We need 9,000 of these a year, three to a product. Each joins two neighbouring solar cells in series: the back of one to the face of the next.

Datum is the board's surface, midway between the two cells. The cells are 5 mm wide and 0.2 mm thick, with 0.5 mm between their edges. Their backs sit 0.1 mm above the board, and the link has to fit into that space. Silver fingers on each face stop 1.75 mm from the cell's front end. The link must meet them there and stay off the end itself.

In use it carries up to 60 mA. It is soldered to both cells, then buried in clear resin. Beyond each cell's far edge comes the next link or an end conductor, at another voltage, so the two must not touch.

Tinned copper solders readily and comes as flat wire, which only has to be cut and bent. The space under the cells sets the thickness at 0.1 mm. A width of 1.5 mm reaches from the fingers to 0.25 mm short of the cell's end. At 60 mA through 0.15 mm2 the density is 0.4 A/mm2, so heating doesn't matter.

The ribbon has to climb 0.3 mm, from under one cell to on top of the next, within a gap of 0.5 mm. A 45 degree step does this in 0.3 mm of run. Its two bends have a centre-line radius of 0.15 mm, and begin and end inside the gap.

Each end laps 4.5 mm of the cell. That gives a long soldered joint and stops 0.5 mm short of the far edge, away from the next link.

The part in CadQuery (millimetres):

```python
"""Link ribbon. Leads from the back of one cell to the face of the next.
Heights are from the board's underside, 1 below the brief's datum."""

import math
import cadquery as cq

BOARD_T = 1
CELL_W = 5
CELL_T = 0.2
CELL_PITCH = 5.5
RIBBON_W = 1.5
RIBBON_T = 0.1
RIBBON_R = 0.15  # centre-line radius of its bends
RIBBON_LAP = 4.5  # soldered length on a cell
CELL_Z = BOARD_T + RIBBON_T
CELL_TOP = CELL_Z + CELL_T
UNDER_CELL = CELL_Z - RIBBON_T / 2
OVER_CELL = CELL_TOP + RIBBON_T / 2


def centre_line(step, end):
    # the ribbon climbs at 45 degrees between the two cells
    setback = RIBBON_R * math.tan(math.radians(45) / 2)
    rise = setback * math.sin(math.radians(45))
    return (
        cq.Workplane("YZ")
        .moveTo(-end, UNDER_CELL)
        .lineTo(-step - setback, UNDER_CELL)
        .tangentArcPoint((-step + rise, UNDER_CELL + rise), relative=False)
        .lineTo(step - rise, OVER_CELL - rise)
        .tangentArcPoint((step + setback, OVER_CELL), relative=False)
        .lineTo(end, OVER_CELL)
    )


def bent_ribbon():
    step, end = (OVER_CELL - UNDER_CELL) / 2, (CELL_PITCH - CELL_W) / 2 + RIBBON_LAP
    path = centre_line(step, end)
    return (
        cq.Workplane("XZ", origin=(0, -end, UNDER_CELL))
        .rect(RIBBON_W, RIBBON_T)
        .sweep(path)
    )


result = bent_ribbon()
```
